We need the lid of a 249 g camera quadcopter, 100,000 a year. It keeps dust and fingers off two circuit boards and carries no load; every gram counts. A satellite antenna under it must receive through it.

Axes: x from the centre plane, y aft, z up. It stands on the frame's edge, at z = 55.8 to y = 50, falling straight to 26.5 at y = 107, then level to the tail at y = 134. The frame is about 75 mm wide at y = 28, 50 at y = 74 and 70 at y = 117; forward of y = 42 the middle 34 mm stay open. Frame blocks back its walls at x = ±24.8, ±23.7 and ±24.4 (y = 62, 75, 88).

Thread-forming 1.4 mm screws come from below at (±6, 47.6), seat z = 55.8, and (±13.5, 128.6), seat 46.9. They reach 3.2 and 3.6 mm past the seats. The antenna's top is at z = 51.8, y = 111. At the tail the battery tunnel passes through, 39.4 wide, top at 46.3, with a ridge to 47.8 at x = 8.7. Our presses stop at 150 MPa.

The cover carries nothing and radio must pass, so I want the thinnest plastic skin that fills. Glass fibre would add stiffness that nobody needs, and it flows worse. Plain PA6 lets me go to 0.7 mm, injection moulded, and filling is the risk here. From an edge gate at the tail the melt has some 150 mm to run, which takes all of the press's 150 MPa and leaves no reserve; it would also hurry round the thicker rim and trap air in the roof. So I put a pin gate on top of the crown, near y = 85, in a three-plate tool. The longest way is then about 80 mm, which takes about 150 x 80 / 150 = 80 MPa, and the rim fills last, where the parting line lets the air out.

The skin is crowned. It rises to about z = 62 over the boards and falls to the tail, with low rounded caps over the shoulders and the rear corners. The curve stiffens the thin wall.

Four bosses of 3.2 mm hang from the roof to the screw seats, widening upward by 1 degree so that they leave the mould. Their 1.15 mm pilot holes are 3.5 mm deep in front and 4 at the rear, a little more than the screws reach. The tail notch clears the top of the tunnel and its ridge by about 0.15 mm. Its sides lean 3 degrees, because steel shuts on steel there, so the gap widens to about 1 mm lower down. Left open, that would let dust in to the boards, so a strip of self-adhesive soft foam, 2 mm thick, 3 wide and 20 long, is stuck upright on each side of the notch, against the inside of the tail wall, to close it. The two stand 38.6 mm apart, so that the tunnel squeezes each by up to 0.4 mm when the cover goes on. Near the top, where the skin leaves only about 2.5 mm beside the tunnel, the foam gives. Together they weigh less than 0.1 g.

The model, in FreeCAD:

```python
"""Top cover."""

import math

import FreeCAD as App
import Part
from FreeCAD import Vector

RIB = 0.8  # the frame's wall round the battery tunnel
COVER_WALL = 0.7  # plain nylon, which runs thinner and weighs less; the cover carries nothing
DRAFT, SHUT_OFF = 1.0, 3.0  # the second for the edges of notches and windows, where steel shuts on steel
TAIL = 134
BAY_HALF, BAY_BACK = 17, 42  # the open middle at the front: half its width, and where it ends
SHOULDER = [(BAY_HALF, 23, 2), (20.3, 16.6, 3), (36, 20.4, 4), (37.8, 28, 9), (37, 34.5, 6), (28, 46, 10)]
REAR_LUG = [(26.2, 109.4, 2), (35.4, 116.4, 3.5), (34.6, 123, 8), (32.2, 130, 3), (25, 131.6, 3)]
PLAN = [(BAY_HALF, BAY_BACK, 2.5), *SHOULDER, (24.9, 74, 60), (26.2, 94, 60), *REAR_LUG, (22, TAIL, 3)]
SHOULDER_SEAM = 41.5
SHOULDER_DECK = 55.8
SHOULDER_TOP = 57.5
LUG_SEAM = 11.8
LUG_DECK = 26.5
LUG_TOP = 28.8
BELLY_SEAM = [(0, SHOULDER_SEAM), (46, SHOULDER_SEAM), (106, LUG_SEAM), (150, LUG_SEAM)]  # (y, z)
TOP_SEAM = [(0, SHOULDER_DECK), (50, SHOULDER_DECK), (107, LUG_DECK), (150, LUG_DECK)]
CAP_ROUND = [(0, 1.6), (0.2, 0.9), (0.6, 0.3), (1.2, -0.15), (2.2, -0.5), (5, -0.9)]
CROWN = [(38, 57.6, 11, 55.6, 22, 48, 33), (46, 60, 13, 56.4, 24.6, 48, 33), (54, 61.4, 14, 56.4, 25.2, 47, 31), (64, 62.2, 14, 55.4, 24.4, 43, 27.8),
         (77, 62, 14, 54, 23.4, 36, 26.2), (96, 59.8, 14, 51.6, 23, 27, 27.6), (116, 56.2, 14.5, 49.4, 22.8, 22, 27.4), (137, 51.4, 15, 47.2, 22.6, 22, 27)]
PILOT = 1.15
BOSS = 3.2
COVER_SCREWS = [(6, 47.6, SHOULDER_DECK), (13.5, 128.6, 46.9)]
TUNNEL = [(57, 18, 27.3, 44.8), (TAIL, 18.7, 26.6, 45.5)]
BATTERY_PLAY = 0.2
BATTERY_HEADROOM = 0.9
RAIL_X, GUIDE_H = 8.7, 2.2  # the tunnel's ridge: its x, and the height of the battery's rib that runs inside it
SIDE = App.Placement(Vector(), App.Rotation(Vector(1, 1, 1), 120))  # sketches in (y, z), along x
ACROSS = App.Placement(Vector(), App.Rotation(Vector(1, 0, 0), 90))  # sketches in (x, z), toward the nose


def tan(degrees):
    return math.tan(math.radians(degrees))


def both(half):
    """A symmetric outline from its right half."""
    return [*half, *((-u, v, r) for u, v, r in reversed(half))]


def pair(solid):
    """A feature of the right side and its twin on the left."""
    return [solid, solid.mirror(Vector(0, 0, 0), Vector(1, 0, 0))]


def along(line, u):
    """The height of a broken line at u."""
    (u0, v0), (u1, v1) = next(((a, b) for a, b in zip(line, line[1:]) if u <= b[0]), line[-2:])
    return v0 + (v1 - v0) * (u - u0) / (u1 - u0)


def turns(corners):
    """Each corner with the directions of the edges into and out of it."""
    points = [Vector(u, v, 0) for u, v, _ in corners]
    return [(p, (p - points[k - 1]).normalize(), (points[(k + 1) % len(points)] - p).normalize(), corners[k][2]) for k, p in enumerate(points)]


def inset(corners, by):
    """An anticlockwise outline moved inward, by one size or by one for each corner."""
    out = []
    for (p, a, b, r), d in zip(turns(corners), by if isinstance(by, list) else [by] * len(corners)):
        q = p + Vector(-a.y - b.y, a.x + b.x, 0) * (d / (1 + a.dot(b)))
        out.append((q.x, q.y, r and max(r - math.copysign(1, a.cross(b).z) * d, 0.25)))
    return out


def outline(corners, height=0.0):
    """Lines and arcs round the corners; radii too large for their edge shrink to fit."""
    legs = turns(corners)
    wanted = [r * math.tan(a.getAngle(b) / 2) for _, a, b, r in legs]
    fits = [min(1, 0.94 * (legs[k][0] - legs[k - 1][0]).Length / max(wanted[k] + wanted[k - 1], 1e-9)) for k in range(len(legs))]
    arcs = []
    for k, (p, a, b, _) in enumerate(legs):
        run = wanted[k] * min(fits[k], fits[(k + 1) % len(legs)])
        corner = p + Vector(0, 0, height)
        middle = corner + (b - a) * (run / (2 + (a + b).Length))
        arcs.append((corner - a * run, middle, corner + b * run, run))
    edges = []
    for k, (start, middle, end, run) in enumerate(arcs):
        edges.append(Part.LineSegment(arcs[k - 1][2], start).toShape())
        if run:
            edges.append(Part.Arc(start, middle, end).toShape())
    return Part.Wire(edges)


def eased(rows, count):
    """Rows at even steps on curves that pass through the given ones and never overshoot them."""
    steps = [math.dist(a[:3], b[:3]) for a, b in zip(rows, rows[1:])]
    rates = [[(v - u) / h for u, v in zip(a, b)] for a, b, h in zip(rows, rows[1:], steps)]
    slopes = [rates[0], *([2 * p * q / (p + q) if p * q > 0 else 0 for p, q in zip(a, b)] for a, b in zip(rates, rates[1:])), rates[-1]]
    out = []
    for i in range(count):
        s, k = i * sum(steps) / (count - 1), 0
        while k < len(steps) - 1 and s > steps[k]:
            s, k = s - steps[k], k + 1
        t, h = s / steps[k], steps[k]
        out.append([(1 + 2 * t) * (1 - t) ** 2 * a + t * (1 - t) ** 2 * h * p + t * t * (3 - 2 * t) * b + t * t * (t - 1) * h * q for a, b, p, q in zip(rows[k], rows[k + 1], slopes[k], slopes[k + 1])])
    return out


def stack(levels, plane=App.Placement(), smooth=False):
    """A loft through (height, corners) levels."""
    wires = [outline(corners, height) for height, corners in levels]
    return Part.makeLoft(wires, True, not smooth, False, 8).transformed(plane.toMatrix())


def prism(corners, start, end, plane):
    return Part.Face(outline(corners, start)).extrude(Vector(0, 0, end - start)).transformed(plane.toMatrix())


def cushion(corners, face, way, profile, wall=0.0):
    """A pad with a flat face and a soft edge, which widens by its (height, inset) profile; with wall, the room inside it."""
    rows = eased(profile, 7)
    levels = []
    for k, (height, by) in enumerate(rows):
        a, b = rows[max(k - 1, 0)], rows[min(k + 1, len(rows) - 1)]
        lean = math.atan2(a[1] - b[1], b[0] - a[0])
        levels.append((height + wall * math.sin(lean), by + wall * math.cos(lean)))
    lift = wall - levels[0][0]
    return stack([(face + way * (height + lift * (1 - k / 6)), inset(corners, by)) for k, (height, by) in enumerate(levels)], smooth=True)


def peg(x, y, start, end, d, draft=DRAFT):
    """A round boss or core pin, d across at start, that narrows toward end; a negative draft widens it."""
    base, length = Vector(x, y, start), end - start
    return Part.makeCone(d / 2, d / 2 - length * tan(draft), length, base) if draft else Part.makeCylinder(d / 2, length, base)


def under(line):
    """All that lies under a broken line of the side view."""
    return prism([(line[0][0], -60, 0), (line[-1][0], -60, 0), *((u, v, 0) for u, v in reversed(line))], -90, 90, SIDE)


def plan_form(way, wall=0.0):
    """The body's plan, drafted upward (1) or downward (-1) from the belly seam."""
    plan = both(PLAN)
    return stack([(z, inset(plan, [wall + way * (z - along(BELLY_SEAM, y)) * tan(DRAFT) for _, y, _ in plan])) for z in (-2, 66)])


def cover_form(wall=0.0):
    crown = stack([(-y, inset([(foot_x, foot_z, 0), (eave_x, eave_z, 5), (half, top - 0.7, 9), (0, top + 0.2, 90), (-half, top - 0.7, 9), (-eave_x, eave_z, 5), (-foot_x, foot_z, 0)], [wall * k for k in (1.02, 1.02, 1.1, 1, 1.1, 1.02, 1.02)]))
                   for y, top, half, eave_z, eave_x, foot_z, foot_x in eased(CROWN, 12)], ACROSS, smooth=True)
    shoulder = cushion([(BAY_HALF - 1.6, 26, 3), *SHOULDER[1:5], (28, 46.5, 8), (BAY_HALF - 1.6, 58, 3)], SHOULDER_TOP, -1, CAP_ROUND, wall * 1.15)
    lug = cushion([(19, 104, 1), *REAR_LUG[1:4], (19, 133, 1)], LUG_TOP, -1, CAP_ROUND, wall * 1.15)
    return crown.fuse(pair(shoulder) + pair(lug)).common(plan_form(1, wall * 1.3))


def tunnel_at(y):
    """Half width, floor and roof of the battery tunnel."""
    return [along([(row[0], row[k]) for row in TUNNEL], y) for k in (1, 2, 3)]


def battery_door():
    """The tunnel's way through the tail wall; a foam strip inside the wall closes the slit on each side."""
    half, _, roof = tunnel_at(TAIL)
    top, guide = roof + RIB + 0.15, battery_top(TAIL) + GUIDE_H + BATTERY_PLAY + RIB + 0.15
    side, foot = half + 0.95, half + 0.95 + (top - 20) * tan(SHUT_OFF)
    corners = [(foot, 20, 0), (side, top, 0.4), (RAIL_X + 2.4, top, 0), (RAIL_X + 1.6, guide, 0), (RAIL_X - 1.6, guide, 0), (RAIL_X - 2.4, top, 0), (-side, top, 0.4), (-foot, 20, 0)]
    return prism(corners, -TAIL - 2, 2.4 - TAIL, ACROSS)


def battery_top(y):
    return tunnel_at(y)[2] - BATTERY_HEADROOM


cover = cover_form().cut(under(TOP_SEAM))
cover = cover.cut(cover_form(COVER_WALL))
boss_room = cover_form(COVER_WALL / 2)
cover = cover.fuse([peg(way * x, y, z, 64, BOSS, -DRAFT).common(boss_room) for x, y, z in COVER_SCREWS for way in (1, -1)])
cover = cover.cut([peg(way * x, y, z - 1, z + depth, PILOT, 0) for (x, y, z), depth in zip(COVER_SCREWS, (3.5, 4)) for way in (1, -1)])
cover = cover.cut(battery_door())

result = cover.removeSplitter()
Part.show(result)
```
